Two motor drives, each for a 375 W motor, sit in the base of a wafer dryer between 253 and 459 mm above the floor and give off heat; the cover behind them must let air through, keep fingers out and come off for service. It closes the space between side skins 418 mm apart, from floor-anchor plates whose tops are at 78 mm up to a metal strip that starts at 447 mm, and is held to the frame posts by M5 screws 196.5 mm either side of the middle, 143 and 386 mm above the floor. A 25 mm square frame tube runs from post to post against the cover's inner face, between 399 and 424 mm above the floor. A drain fitting of 51.2 mm diameter passes out through it, 6 mm right of the middle as seen from behind and 270 mm up. The cover may warm by 10 K over the room's 20 °C, and 150 are needed yearly.

Air, a drain fitting and four screws all pass through this cover, and a router cuts every opening in one flat sheet. I use 10 mm polypropylene, 416 × 367 mm, which leaves about 1 mm to the neighbours on all sides.

Twelve slots of 120 × 6.5 mm, in two columns, lie between 309 and 395 mm above the floor, level with the drives, and together open 12 × 771 = 9,250 mm². They end nearly 4 mm below the frame tube and leave over 10 mm of sheet above the drain hole. If they lay 18 mm higher, the top two would open onto the tube, and only 10 × 771 = 7,710 mm² would let air through, 17% less. A slot 6.5 mm wide is too narrow for a finger, and 9.5 mm of sheet remains between rows.

The drain hole is 56 mm, so the 51.2 mm fitting has 2.4 mm all round and the cover can be drawn off over it once the site's pipe is disconnected.

Between its screws the sheet grows 0.6 mm in 10 K. Holes of 8 mm let it move on M5 screws, and counterbores 13 mm wide and 6 mm deep sink heads and washers.

CAD program (build123d, mm):

```python
"""Rear base panel, laid flat and seen from behind: x to the right from the middle, y up from the floor, z = 0 on the outer face.
STACK_X and the x of the ports run the other way, to the left."""

from build123d import *

WIDTH = 438
HEIGHT = 1690
KNEE_Z = 440
TILT, BAY = 10, 508  # lean of the front, and the pitch of the chambers along it
SKIN_T = 10
SEAM = 1
SKIN_SINK_D = 13
SKIN_SINK = 6
SKIN_HOLE = 8
TUBE = 25
POST_X = WIDTH / 2 - SKIN_T - TUBE / 2
SILL_Z = 78
POST_Z, POST_TOP = SILL_Z + TUBE, HEIGHT - SKIN_T
AXIS_X, AXIS_UP = 5, 334
BREAK = 1
DECK_DROP = 284
BOX_AT = (35, 380)
BOX_OUTLET = (30, 34)
STACK_X = AXIS_X + BOX_AT[0] + BOX_OUTLET[0]
TRAP_Z = 300
TRAP_R = 38
TRAP_OUT = 270
STRIP_BELOW = 38
STRIP_ABOVE = 56
REAR_INSET, LOUVRE = 30, (120, 6.5, 16, 6)  # slot length, width, pitch, count
Z = Vector(0, 0, 1)
SLOPE = Pos(0, 0, KNEE_Z) * Rot(90 - TILT, 0, 0)
UNITS = [SLOPE * Pos(AXIS_X, AXIS_UP + up) for up in (BAY, 0)]  # upper, lower
DECKS = [Pos(unit.position - Z * DECK_DROP) for unit in UNITS]
DECK_Z = [deck.position.Z for deck in DECKS]
REAR_PANELS = [(SILL_Z + SEAM, DECK_Z[1] - STRIP_BELOW - SEAM), (DECK_Z[1] + STRIP_ABOVE + SEAM, DECK_Z[0] - STRIP_BELOW - SEAM), (DECK_Z[0] + STRIP_ABOVE + SEAM, POST_TOP)]
REAR_SCREW_Z = [(max(low, POST_Z + 10) + REAR_INSET, high - 2 * REAR_INSET) for low, high in REAR_PANELS]
ON_BASE = (Align.CENTER, Align.CENTER, Align.MIN)
CUT = Mode.SUBTRACT


def boss(points, along, diameter, length, mode=Mode.ADD):
    with Locations(*[Plane(Vector(p), z_dir=along) for p in points]):
        Cylinder(diameter / 2, length, align=ON_BASE, mode=mode)


def drill(points, along, diameter, depth):
    boss(points, along, diameter, depth, CUT)


def block(x, y, z, mode=Mode.ADD):
    """A box between two values of each axis."""
    with Locations((sum(x) / 2, sum(y) / 2, sum(z) / 2)):
        Box(abs(x[1] - x[0]), abs(y[1] - y[0]), abs(z[1] - z[0]), mode=mode)


def top_face(part):
    return part.faces().filter_by(Plane.XY).sort_by(Axis.Z)[-1]


def skin_holes(points):
    """Wide holes, counterbored for a screw and its washer."""
    drill(points, -Z, SKIN_HOLE, SKIN_T)
    drill(points, -Z, SKIN_SINK_D, SKIN_SINK)


INNER = (SKIN_T + SEAM - WIDTH / 2, WIDTH / 2 - SKIN_T - SEAM)
level = 0
louvre_z = [TRAP_Z + 52]  # the slots lie between the drain hole and the frame tube behind the cover
ports = [(STACK_X - 2 * TRAP_R, TRAP_OUT, 56)]

length, width, pitch, count = LOUVRE
with BuildPart() as p:
    block(INNER, REAR_PANELS[level], (-SKIN_T, 0))
    chamfer(top_face(p).edges(), BREAK)
    skin_holes([(s * POST_X, z, 0) for s in (-1, 1) for z in REAR_SCREW_Z[level]])
    with BuildSketch():
        with Locations(*[(0, z) for z in louvre_z]), GridLocations(length + pitch, pitch, 2, count):
            SlotOverall(length, width)
        for x, z, diameter in ports:
            with Locations((-x, z)):
                Circle(diameter / 2)
    extrude(amount=-SKIN_T, mode=CUT)

result = p.part
```
